Shop air at up to 7 bar comes down through a tee into the pressure regulator on our paint tank. Between the two we need a piece that also feeds the spray guns' air hoses. Datum is the regulator's top face, which has a G1/4 female port, 9 mm deep. The tee above has the same thread and is 17 mm across. Two side outlets are wanted, G1/8 female: one directly over the regulator's knob, which gets a plug, and one 120° round from it for a hose nipple with a 14 mm hexagon. That hexagon must turn freely over the regulator's top, which extends 12 mm to either side. The tee and its valves hang on this piece, so it must stand up to tightening. 1,200 a year.

I turn it from 16 mm hexagon bar in brass C360, which cuts and threads easily. The hexagon serves twice: it takes the spanner, and its flats, 60° apart, give both side ports a square start at 0 and 120°. It is not a full face: a flat is 16 × tan 30° = 9.24 mm wide and the G1/8 thread 9.73 mm, so each port's mouth breaks through the flat's two side edges by about 0.25 mm. A sealing washer has no seat there, so the plug and the hose nipple must be sealed with compound in their threads.

Each end has a male G1/4 thread, and a 7 mm bore runs through. From a flat to the bore is 8 − 3.5 = 4.5 mm, about five turns of G1/8 thread, or four and a half at the broken edges, where 0.4 mm of depth is lost.

The nipple's hexagon sets the height. It is 16.2 mm over its corners, so it needs 8.1 mm below its axis. The ports sit 9.5 mm above the regulator, in the middle of a 19 mm gap to the tee, which leaves 1.4 mm to turn it. The hexagon itself is 15 mm long, with 2.6 mm of brass above and below each port.

The model, in FreeCAD:

```python
"""Air riser."""

from math import cos, radians, sin

import FreeCAD as App
import Part
from FreeCAD import Vector

G14_D, G14_GRIP = 13.16, 8  # ISO 228 G1/4
G18_D = 9.73  # ISO 228 G1/8
AF, LONG, BORE, PORTS = 16, 19, 7, (0, 120)

corner = AF / 2 / cos(radians(30))
points = [
    Vector(corner * cos(radians(a)), corner * sin(radians(a)), 2)
    for a in range(30, 390, 60)
]
hexagon = Part.Face(Part.makePolygon(points + points[:1])).extrude(
    Vector(0, 0, LONG - 4)
)

# A male pipe thread with its chamfer at each end
spigot = G14_GRIP + 2
riser = Part.makeCylinder(G14_D / 2, LONG - 4 + 2 * spigot, Vector(0, 0, 2 - spigot))
riser = riser.makeChamfer(1, [e for e in riser.Edges if e.isClosed()])
riser = riser.fuse(hexagon)

riser = riser.cut(Part.makeCylinder(BORE / 2, 3 * LONG, Vector(0, 0, -LONG)))
for bearing in PORTS:
    outward = Vector(cos(radians(bearing)), sin(radians(bearing)), 0)
    riser = riser.cut(
        Part.makeCylinder(G18_D / 2, AF, Vector(0, 0, LONG / 2), outward)
    )

result = riser.removeSplitter()
Part.show(result)
```
